This link carries the force between a load cell and the heel joint of a powered ankle brace.

- Upper end: M5 thread in the load cell, 5 mm engaged.
- Lower end: M5 thread in the heel joint's knuckle, 6.8 mm engaged of 8 mm.
- Distance between those two faces: 89.5 mm.
- From 2 to 16.5 mm below the load cell's face, the link passes through a guide hole of 5.1 mm. A set screw grips it there.
- Load: 500 N push or pull; 700 N pull when the child stands on the stop, 1,400 N in a stumble.
- The whole strut, of which this is the slimmest part, is free over up to 214 mm between the ball nut and the heel's ball joint. The nut's housing swings freely on a hinge at the calf, up to 270 mm from that ball joint.
- It is exposed behind the ankle, to sweat and knocks.
- 20 a year.

Buckling comes first. The ball nut swings with its housing, so the length that counts runs from the hinge at the calf to the heel's ball joint. If the whole 270 mm were as slim as this rod, a 5 mm steel bar would buckle at π² × 193,000 × 30.7 / 270² = about 800 N, which is 1.6 times the 500 N push. The rest of the strut is thicker, which adds to that.

In pull the thread governs: 700 / 14.2 mm² = 49 MPa, and 99 MPa in a stumble. Both are low for stainless steel.

So a plain 5 mm bar will do, with no thicker middle. It fits the 5.1 mm guide hole as it comes, and the threads are cut straight on its ends. The length is 89.5 + 5 + 6.8 = 101.3 mm. Both ends have a 0.6 mm chamfer to start the thread.

303 turns and threads easily, and passivated it needs no coating that the set screw could break.

CAD program (FreeCAD, mm):

```python
"""Push rod. Its knuckle end stands on z = 0, and z points up to the load cell, whose face lies at z = 96.3."""

import FreeCAD as App
import Part
from FreeCAD import Vector

STRUT = 248
THREAD_LEAD_IN = 0.6
SENSOR_Z = -132
CELL_H = 16
CELL_THREAD = 5
ROD_D = 5
ROD_IN_KNUCKLE = 6.8
KNUCKLE_TOP = 18.5
ROD_LOW = -STRUT + KNUCKLE_TOP - ROD_IN_KNUCKLE
ROD_L = SENSOR_Z - CELL_H / 2 + CELL_THREAD - ROD_LOW

part = Part.makeCylinder(ROD_D / 2, ROD_L)
part = part.makeChamfer(THREAD_LEAD_IN, [e for e in part.Edges if isinstance(e.Curve, Part.Circle)])

result = part
Part.show(result)
```
